- Four of these ears stand in two pairs on the hinged rear flap of a soil tiller. Each pair holds a pivot block at the foot of a spring rod, which presses the flap on the ground.
- Datum: the flap's flat outer sheet. The pivot axis lies 26 mm above it.
- The block is 30 mm square and 50 mm long, and swings about that axis between its two ears with 0.8 mm free at each end.
- Pivot: a shoulder screw in each end of the block, shoulder 10 mm in diameter and 8 mm long, which passes through the ear.
- Load: the spring pushes with up to 370 N when the flap is fully raised, half on each ear.
- Wet soil and stones strike it.
- 1,200 a year.

At 185 N an ear is hardly stressed: the spring pushes the screw toward the flap and its free edge, away from the 9.8 mm of metal above the hole, and the 10 mm shoulder bears on the 6.35 mm plate with 185 / (10 × 6.35) = 2.9 MPa. Stones and welding decide the shape instead.

It is laser-cut from 6.35 mm S235, which welds readily to the flap and is painted. The thickness suits the screw: 0.8 mm of gap and 6.35 mm of ear leave 0.85 mm of the 8 mm shoulder free, so the screw can be drawn tight while the block still turns.

The hole is 10.4 mm, loose enough for two welded ears that don't line up perfectly. The foot is 64 mm long for a good weld against sideways knocks, and the sides taper to a 30 mm top with 13 mm corners.

The block's corner swings on a radius of 21.2 mm, so it clears the flap by 4.8 mm. The ear is symmetrical, and one cut piece serves all four places.

CAD program (FreeCAD, mm):

```python
"""Lower rod lug."""

import FreeCAD as App
import Part
from FreeCAD import Vector

T6 = 6.35
LOWER_LUG_H = 26

height = LOWER_LUG_H
before = 32
after = 32

outline = Part.makePolygon([
    Vector(-before, 0, 0),
    Vector(after, 0, 0),
    Vector(15, height + 15, 0),
    Vector(-15, height + 15, 0),
    Vector(-before, 0, 0),
])
lug = Part.Face(outline).extrude(Vector(0, 0, T6))

top_corners = [
    e for e in lug.Edges
    if e.BoundBox.ZLength > T6 / 2 and e.CenterOfMass.y > height
]
lug = lug.makeFillet(13, top_corners)

lug = lug.cut(Part.makeCylinder(10.4 / 2, T6 + 2, Vector(0, height, -1)))

result = lug
Part.show(result)
```
